- A support that holds electrical equipment clear of the back wall of its enclosure.
- The wall is 2 mm steel sheet, and nothing may show or protrude on its outside.
- The equipment's rear face lies 20 mm in front of the wall's inner face.
- An M6 by 12 screw comes from the front, through a plate of 4 mm in one place and 2 mm in another.
- Worst load: a mounting plate with switchgear, about 35 kg, hangs on four of them, on a travelling machine.
- Joined for good to the wall before powder coating.
- 180 a year.

The sheet is too thin for a thread, and a through bolt would show outside. So I weld on a round boss, 20 mm long, with an M6 thread right through. Through a 4 mm plate the screw has 8 mm left in the thread, and through a 2 mm plate 10 mm, so it never reaches the wall.

Each boss carries 35 × 9.81 / 4 = 86 N at 20 mm from the wall, under 2 N m. The thin sheet is the weak side. A diameter of 25 mm gives 79 mm of seam to spread that load, and a broad face for the plate to sit on.

The lathe makes it from 25 mm S235 bar in one clamping: face, drill, tap, part off. One length serves both places.

CAD program (FreeCAD, mm):

```python
"""Panel boss."""

import FreeCAD as App
import Part
from FreeCAD import Vector

CABINET_T = 2
PANEL_Z = 22  # mounting plate


def make_panel_boss():
    height = PANEL_Z - CABINET_T
    boss = Part.makeCylinder(25 / 2, height)
    hole = Part.makeCylinder(6 / 2, height + 2, Vector(0, 0, -1))
    return boss.cut(hole)


result = make_panel_boss()
Part.show(result)
```
